- A finger turns this to spin a model submarine's propeller.
- It sits on the top end of a vertical 4.75 mm cross axle with 1.8 mm ribs, which stands 7.6 mm out of a flat boom 7.4 mm wide.
- It must turn the axle, keep it from dropping through the boom, and turn freely above the boom's face.
- Finger force: 2 N at the rim. Rotation is endless, both ways.
- The highest fixed part of the model may lie 24 mm above the boom's face.
- It should pull off by hand, and is used dry.
- One a year.

It only has to pass 2 N from a fingertip, so a plain round knob as wide as the boom, 7.4 mm, will do: 2 x 3.7 = 7.4 N mm at the axle. It is 15.8 mm tall, enough to roll between finger and thumb and well under the height limit.

The cross socket is 7.4 mm deep. With the axle's tip on its floor, the knob rides 0.2 mm above the boom. I give it a socket at each end with 1 mm between them, so it works either way up.

Four shallow flats give the finger some hold. They lie between the arms of the cross, where the wall is thickest; over the rib tips only 1.3 mm remains.

It is printed upright in resin, so both sockets keep their shape. They grip the rib tips by 0.03 mm, enough to hold the axle and still pull off.

The model, in CadQuery:

```python
"""Knob. An axle joiner: a cross socket at each end, and four shallow flats. The origin is its middle, 8.1 mm above the boom's face."""

import cadquery as cq

P = 8  # hole and stud pitch
PLAY = 0.2  # between neighbouring elements
TIP_GRIP = 0.03  # a printed cross hole grips only the tips of the axle's ribs, and its flanks have the axle's size
BEAM_W = 7.4
AXLE_D, AXLE_RIB = 4.75, 1.8


def axle_socket(depth):
    """A cross hole from its mouth at z = 0 down."""
    return (
        cq.Workplane("XY")
        .rect(P, AXLE_RIB)
        .extrude(-depth)
        .union(cq.Workplane("XY").rect(AXLE_RIB, P).extrude(-depth))
        .intersect(cq.Workplane("XY").circle((AXLE_D - TIP_GRIP) / 2).extrude(-depth))
    )


half = P - PLAY / 2
socket = axle_socket(half - 0.5).translate((0, 0, half))
flats = cq.Workplane("XY").box(BEAM_W - 0.5, BEAM_W - 0.5, 2 * P).rotate((0, 0, 0), (0, 0, 1), 45)

result = (
    cq.Workplane("XY")
    .circle(BEAM_W / 2)
    .extrude(half, both=True)
    .faces("<Z or >Z")
    .edges()
    .chamfer(0.3)
    .intersect(flats)
    .cut(socket)
    .cut(socket.mirror("XY"))
)
```
